- Sets the height of a heat press's arm, turned by a handwheel. Heights are from the top of a fixed nut, at mid-setting.
- Nut: M16 x 2, 25 mm long, in a tube of 40 mm bore.
- Travel: 16 mm up and 16 mm down, with a firm stop at both ends. The setting must not creep.
- Thrust bearing 15 x 28 x 9 mm, from 20 to 29 mm; it carries the arm, under 200 N.
- The arm's top, with a 15 mm hole, ends at 37 mm. A recess in it, 1.5 mm deep, holds a thrust washer 15 x 28 x 2.5 mm, from 35.5 to 38 mm, that bears on the collar in pressing.
- Retaining collar, 12.2 mm bore, from 38.8 to 47.3 mm, with a 4 mm cross pin at mid-height. Pressing pulls it upwards with 1.7 kN.
- Handwheel hub from 47.3 to 58.3 mm, its 12.2 mm bore flattened to 9.2 mm, held by an M8 nut and washer.
- 4,000 a year.

Everything sits on one axis, so the part is turned from a single free-cutting steel bar and zinc-plated. An M16 thread with 2 mm of lead climbs at about 2.5 degrees, well below the friction angle of steel on steel, so the setting holds itself.

A shoulder 24 mm across and 4 mm thick carries the bearing. At the lower limit the same shoulder lands on the nut. The threaded end is 57 mm long: 16 down, 25 in the nut and 16 up. An M8 hole in its end takes a screw and a wide washer, which meet the nut from below as the upper stop.

Above the shoulder the diameters fall from 15 to 14 to 12 mm, so bearing, arm, thrust washer, collar and wheel go on in turn from the top. Two flats, 9 mm apart, drive the wheel. The weakest loaded section is the 12 mm stem at the collar's pin hole; 1,700 N / 66 mm² is only 26 MPa.

The part in OpenSCAD (millimetres):

```openscad
// Lead screw.
//
// ARM_TOP, SHOULDER_Z, COLLAR_Z and WHEEL_Z count from the bench, 281 mm below the nut's top.
// The solid's z = 0 is the underside of the shoulder, 16 mm above the nut's top at mid-setting.

$fn = 96;

SIDES = [-1, 1];
ARM_TOP = 318;
CAP_T = 8;
RECESS = 1.5;
LOWERED = 16;
RAISED = 16;
LEAD_D = 16;
END_PLAY = 0.8;
BEARING_BORE = 15;
BEARING_H = 9;
THRUST_T = 2.5;
SHOULDER_D = 24;
SHOULDER_T = 4;
NUT_L = 25;
SHOULDER_Z = ARM_TOP - CAP_T - BEARING_H - SHOULDER_T;
THREAD_L = LOWERED + NUT_L + RAISED;
COLLAR_H = 8.5;
COLLAR_Z = ARM_TOP - RECESS + THRUST_T + END_PLAY;
COLLAR_PIN_D = 4;
COLLAR_PIN = 120;  // it holds the arm down
JOURNAL_D = 14;
STEM_D = 12;
STEM_FLATS = 9;
STUD_L = 13;
END_THREAD = 14;
HUB_H = 11;
WHEEL_Z = COLLAR_Z + COLLAR_H;
FLATS_Z = WHEEL_Z - SHOULDER_Z - 0.5;
eps = 0.01;

// (radius, z) from the lower end up; z = 0 is the underside of the shoulder.
module lead_screw_profile() {
    r = LEAD_D / 2;
    collar = COLLAR_Z - SHOULDER_Z;
    seat = SHOULDER_T + BEARING_H - 1;
    stud = collar + COLLAR_H + HUB_H + 0.1;  // the wheel's nut bears on the stem, not on the hub
    polygon([
        [0, -THREAD_L],
        [r - 1.5, -THREAD_L], [r, 1.5 - THREAD_L],
        [r, -4], [r - 1.5, -4], [r - 1.5, 0],
        [SHOULDER_D / 2, 0], [SHOULDER_D / 2, SHOULDER_T],
        [BEARING_BORE / 2, SHOULDER_T], [BEARING_BORE / 2, seat - 1],
        [JOURNAL_D / 2, seat], [JOURNAL_D / 2, collar],
        [STEM_D / 2, collar], [STEM_D / 2, stud],
        [3.1, stud], [3.1, stud + 2],
        [4, stud + 2], [4, stud + STUD_L - 1], [3, stud + STUD_L],
        [0, stud + STUD_L]
    ]);
}

module screw() {
    rotate_extrude() lead_screw_profile();
}

// flats that carry the wheel
module flats() {
    for (s = SIDES)
        translate([-STEM_D / 2, s * (STEM_FLATS / 2 + 2) - 2, FLATS_Z])
            cube([STEM_D, 4, HUB_H + 2]);
}

module pin_hole() {
    translate([0, 0, COLLAR_Z - SHOULDER_Z + COLLAR_H / 2])
        rotate([0, 90, COLLAR_PIN])
            cylinder(d = COLLAR_PIN_D, h = 2 * STEM_D, center = true);
}

module lower_end() {
    translate([0, 0, -THREAD_L - eps]) {
        cylinder(r = 4, h = END_THREAD + eps);
        cylinder(r = 3.4, h = END_THREAD + 4 + eps);
    }
}

difference() {
    screw();
    flats();
    pin_hole();
    lower_end();
}
```
